The hand control of a rail cart hangs on a 10 mm cable, which has to cross above a turning axle on its way along the frame. Design its guard there.

Take the front face of the first cross beam as 0, lengthwise. That beam reaches to 200, and the next one runs from 514 to 714. Both are steel tubes with 16 walls and 32 corner radii, and their undersides are level. The axle's centre is at 299, and its top is 128 below the beams. The cable arrives from the front, leaves behind the second beam, and is drawn in after painting. Rubber grommets will line the ends.

It carries only the cable, but it must survive a careless jack or sling. We build 60 carts a year.

A loose cable could sag onto the axle in the open gap between the beams. A straight tube closes that gap and needs no clips.

It is sawn from S235 tube, 28 outside with a 5.5 wall, and welded under both beams. The bore of 17 leaves 3.5 all round the cable, enough for the grommets and for drawing it through. The thick wall takes a fillet weld to the 16 beam without burning through, and stands a knock.

At 680 long it starts at 19 and ends at 699. So it crosses the whole flat underside of both beams, 136 on each, and neither end sticks out beyond a beam to be caught. It hangs 28 below them, which leaves 100 above the axle. The ends are cut square for the grommets.

The part in CadQuery (millimetres):

```python
"""Pendant conduit. z runs back along its middle from its front end, which lies 19 behind the first beam's front face."""

import cadquery as cq

CONDUIT_D = 28
CONDUIT_WALL = 5.5
PENDANT_CONDUIT_L = 680

outside = CONDUIT_D
wall = CONDUIT_WALL
length = PENDANT_CONDUIT_L

result = (
    cq.Workplane("XY")
    .circle(outside / 2)
    .circle(outside / 2 - wall)
    .extrude(length)
)
```
